This is the clawed left arm of a toy dinosaur, which a child turns at the shoulder and which must stay as set. Its bearing has a 7.74 mm bore that ends 6.55 mm behind the bearing's outer face, with a recess 10 mm across and 2 mm deep at that face for an O-ring of 7.5 x 1.5 mm; a 9 x 0.8 mm washer and a 2.6 x 8 mm tapping screw are fitted from behind. The thigh's front edge passes 14.5 mm behind and 14.5 mm below the axis, stands out about 16 mm from the bearing's face and ends the swing below; the thigh's top, 34.5 mm behind and 3.5 mm below the axis, ends it above. The swing must exceed 200 degrees; the arm may reach 65 mm from the axis and stand out 30 mm, may be used to lift the 408 g toy, and is needed 100,000 times a year.

A lift by a claw tip, 57 mm from the shoulder's axis and with the pull along that axis, bends the peg with 4 N x 57 mm = 228 N mm. At 7.5 mm across with a 2.25 mm screw hole, the peg sees about 5.5 MPa. I choose polycarbonate because peg and thin claws must also survive falls.

- **Peg:** moulded in one with the arm, it ends 0.25 mm beyond the bearing's bore. The washer is tightened on the peg and not on the bearing, so the arm stays free to turn. The peg meets the hub in a radius of 0.4 mm, because it is bent most there, and in a sharp corner polycarbonate can crack under a blow. The radius ends 8.4 mm across, inside the 10 mm recess, and clears the O-ring, whose squeezed cord is rounded to about 0.6 mm at its edges.
- **Friction:** the peg leaves 1.2 mm in the recess for the 1.5 mm cord.
- **Shell:** forearm and claws are hollow and open toward the chest, with walls of about 1.7 and 1.5 mm. They need no slide and do not sink.
- **Upper arm:** it is solid, since it carries the bending into the 13.4 mm hub, and the elbow is cored from behind.

CAD program (CadQuery, mm):

```python
"""Arm left. A shell, open toward the chest, on a solid upper arm. It turns until it meets the thigh, below or over the top.
It lies flat: the origin is on the shoulder's axis, 1.4 mm outside the bearing's face, with X toward the tail, Y up and Z away from the chest.
ARM_INSIDE, HUB_INSIDE and ARM_PEG_END count from the toy's middle, where the bearing's face is at 29.1."""

import math
import cadquery as cq

Vector = cq.Vector

WALL = 2.0
THIN = 1.5
SLIGHT = 0.6  # the draft of the screw hole
LARGE = dict(d=2.6, pilot=2.1, clear=2.8, head=5.2, boss=5.2)
RELIEF = 0.4  # how far the wrist band stands out
FOREARM = [(3.4, -22.7, 3.4, -24.5, 4.2, 2.3, 2.3), (-1, -19.8, -1, -25.7, 7, 2.3, 2.3), (-8.5, -16, -8.5, -27.4, 9.7, 2.3, 2.4), (-18, -12.7, -19, -29.5, 11.8, 2.3, 2.5),
           (-26, -11.4, -27, -27.7, 12.4, 2.3, 2.7),
           (-31.5, -12, -32.5, -26, 11.5, 2.3, 2.7), (-35.5, -14.6, -36, -24.8, 9, 2.3, 2.6), (-37.7, -19, -37.9, -23.8, 5.6, 2.3, 2.4)]
FINGERS = [[(-37.3, -20.5, -31, -20.5, 5.2), (-40.5, -28.5, -31.5, -28, 4.9), (-40.2, -34.5, -32.6, -34, 4.3), (-37.7, -41.2, -32.7, -40, 3.2), (-34.8, -44.8, -32.8, -44.4, 2)],
           [(-35, -21, -26, -21, 8.8), (-36.8, -28, -25.5, -27, 8.4), (-31.8, -34.8, -24.2, -31, 7.2), (-25.8, -38, -21.9, -33.7, 5.6), (-21.2, -39, -19.6, -37, 3)]]
UPPER_ARM = [(-4.4, -3), (-9.6, -18.5), (-5, -21.4), (2.2, -22.8), (3.8, -3)]
ARM_RIB = [(-2.4, -4), (-5.6, -20), (-1.2, -21.5), (1.2, -4)]
WRIST_BAND = [(-34.6, -8), (-36, -32), (-33.2, -32), (-31.8, -8)]
ARM_INSIDE, ARM_HUB_D, HUB_INSIDE = 30.5, 13.4, 29.3
ELBOW_ROOM = [(-11, -24.6), (-2, -24.2), (-2, -22), (-11, -21.2)]
ARM_PEG_D, ARM_PEG_END = 7.5, 22.3


def lean(depth, draft):
    return abs(depth) * math.tan(math.radians(draft))


def prism(points, z0, z1, draft):
    """The outline at z0, carried to z1 and narrowing by the draft."""
    return cq.Workplane(origin=(0, 0, z0)).polyline(points).close().extrude(z1 - z0, taper=draft)


def running(steps):
    """The distance run before each step, and after the last."""
    run = [0]
    for step in steps:
        run.append(run[-1] + step)
    return run


def passed(run, s):
    """The index of the last distance in run that s has reached."""
    return sum(r <= s for r in run) - 1


def eased(rows, count):
    """Rows at even steps, on curves that pass through the given ones and never overshoot them."""
    steps = [max(abs(v - u) for u, v in zip(a, b)) for a, b in zip(rows, rows[1:])]
    rates = [[(v - u) / h for u, v in zip(a, b)] for a, b, h in zip(rows, rows[1:], steps)]
    slopes = [rates[0], *([2 * p * q / (p + q) if p * q > 0 else 0 for p, q in zip(a, b)] for a, b in zip(rates, rates[1:])), rates[-1]]
    run, out = running(steps), []
    for i in range(count):
        s = run[-1] * i / (count - 1)
        k = min(passed(run, s), len(steps) - 1)
        t, h = (s - run[k]) / steps[k], steps[k]
        out.append([(1 + 2 * t) * (1 - t) ** 2 * a + t * (1 - t) ** 2 * h * p + t * t * (3 - 2 * t) * b + t * t * (t - 1) * h * q
                    for a, b, p, q in zip(rows[k], rows[k + 1], slopes[k], slopes[k + 1])])
    return out


def arch(back, belly, width, fullness, foot, rake):
    """Half a body section: a superellipse from the back over the flank to the belly, closed at Z = foot."""
    up, middle, half, fine = Vector(0, 0, 1) + rake, (back + belly) * 0.5, (back - belly) * 0.5, []
    for k in range(201):
        c, s = math.cos(k * math.pi / 200), math.sin(k * math.pi / 200) * (0 < k < 200)
        power = 2 / fullness[c < 0]
        rise = s ** power * (width - foot)
        fine.append(middle + half * (math.copysign(abs(c) ** power, c) * (1 - lean(rise, 1.5) / half.Length)) + up * (foot + rise))
    run = running((b - a).Length for a, b in zip(fine, fine[1:]))
    points = [fine[0]]
    for k in range(1, 12):
        s = run[-1] * k / 12
        i = passed(run, s)
        points.append(fine[i] + (fine[i + 1] - fine[i]) * ((s - run[i]) / (run[i + 1] - run[i])))
    points.append(fine[-1])
    ways = [(up * way - half.normalized() * lean(1, 1.5)) * (run[-1] / 12) for way in (1, -1)]
    return cq.Wire.assembleEdges([cq.Edge.makeSpline(points, tangents=ways, parameters=list(range(13)), scale=False),
                                  cq.Edge.makeLine(points[-1], points[0])])


def hull(rows, wall=0.0, foot=-1.0, shut=(0, 0)):
    """A smooth half body through rows, with drafted ends, which runs on past the parting to Z = foot.
    With a wall it is the room inside, and shut says which of its ends have a wall too."""
    rows, wires = eased(rows, max(2 * len(rows) - 2, 7)), []
    for k, row in enumerate(rows):
        a, b = rows[max(k - 1, 0)], rows[min(k + 1, len(rows) - 1)]
        share = k / (len(rows) - 1)
        runs = [Vector(b[i] - a[i], b[i + 1] - a[i + 1]) for i in (0, 2)]
        step = (runs[0] + runs[1]).Length / 2
        inward = wall * (shut[0] * (1 - share) ** 2 - shut[1] * share ** 2) / step
        back, belly = Vector(*row[:2]) + runs[0] * inward, Vector(*row[2:4]) + runs[1] * inward
        down = (belly - back).normalized()
        ends = [point + down * (way * wall / abs(down.cross(run.normalized()).z)) for point, run, way in zip((back, belly), runs, (1, -1))]
        width = row[4] + (b[4] - a[4]) * inward - wall * math.hypot(1, (b[4] - a[4]) / step)
        wires.append(arch(*ends, width, row[5:], foot, (runs[0] + runs[1]).normalized() * (lean(1, 2) * (1 - 2 * share))))
    return cq.Workplane(obj=cq.Solid.makeLoft(wires))


PAST_PARTING = cq.Workplane(origin=(0, 0, -20)).box(500, 500, 20, centered=(True, True, False))


def talon(rows, foot, wall=0.0):
    """A faceted finger; with a wall, the room inside it."""
    wires = []
    for k, (x0, y0, x1, y1, height) in enumerate(rows):
        way = Vector(x1 - x0, y1 - y0).normalized()
        start, width = Vector(x0, y0) + way * wall, math.hypot(x1 - x0, y1 - y0) - 2 * wall
        up = Vector(0, 0, 1) + Vector(way.y, -way.x) * (lean(1, 3) * (1 - 2 * k / (len(rows) - 1)))
        wires.append(cq.Wire.makePolygon([start + way * (width * share) + up * (foot + (height - wall - foot) * rise)
                                          for share, rise in ((0, 0), (0.05, 0.68), (0.3, 1), (0.75, 1), (0.95, 0.75), (1, 0))], close=True))
    return cq.Workplane(obj=cq.Solid.makeLoft(wires, True))


peg, end, inside = ARM_PEG_D / 2, ARM_PEG_END - ARM_INSIDE, HUB_INSIDE - ARM_INSIDE

arm = hull(FOREARM, foot=-0.6)
for k, finger in enumerate(FINGERS):
    arm = arm.union(talon(finger, -0.3 - 0.1 * k))
arm = (
    arm.union(prism(UPPER_ARM, -0.2, 3.5, 13))
    .union(prism(ARM_RIB, 3, 4.2, 40))
    .union(hull(FOREARM, -RELIEF, -0.9).intersect(prism(WRIST_BAND, -1.5, 15, 1.5)))
    .cut(PAST_PARTING)
)
arm = arm.union(cq.Workplane(origin=(0, 0, 0.1)).polyline(UPPER_ARM).close().offset2D(-0.2, "intersection").extrude(inside + 0.1, taper=10))

# the peg's root is rounded by 0.4, so that it doesn't crack from a sharp corner
root, rim = (peg + 0.04, inside), (ARM_HUB_D / 2 - 0.2, 3.4)
hub = (
    cq.Sketch()
    .polygon([(0, end), (peg - 0.25, end), (peg - 0.03, end + 0.4), root, (ARM_HUB_D / 2 - 0.05, inside), (ARM_HUB_D / 2, 0.3), rim,
              (5.2, 4.4), (4.5, 4.4), (4.2, 4.9), (0, 4.9), (0, end)])
    .vertices(cq.selectors.NearestToPointSelector((*root, 0))).fillet(0.4)
    .reset()
    .vertices(cq.selectors.NearestToPointSelector((*rim, 0))).fillet(0.5)
    .reset()
)
arm = arm.union(cq.Workplane("XZ").placeSketch(hub).revolve(360, (0, 0, 0), (0, 1, 0)).rotate((0, 0, 0), (0, 0, 1), 53))

for room in (hull(FOREARM[2:-1], WALL - 0.3, -1.5, (0, 0.6)), *(talon(finger[:-1], -0.8, THIN) for finger in FINGERS)):
    arm = arm.cut(room)

pilot, depth = (LARGE["pilot"] + 0.15) / 2, 2.4 - (end - 0.5)
screw_hole = cq.Solid.makeCone(pilot, pilot - lean(depth, SLIGHT), depth, Vector(0, 0, end - 0.5), Vector(0, 0, 1))
elbow = (
    cq.Sketch()
    .polygon(ELBOW_ROOM + ELBOW_ROOM[:1])
    .vertices("<X").fillet(1)
    .reset()
    .vertices(">X").fillet(0.9)
    .reset()
)
elbow_room = cq.Workplane(origin=(0, 0, inside - 0.5)).placeSketch(elbow).extrude(5 - (inside - 0.5), taper=3)
arm = arm.cut(screw_hole).cut(elbow_room)

result = arm
```
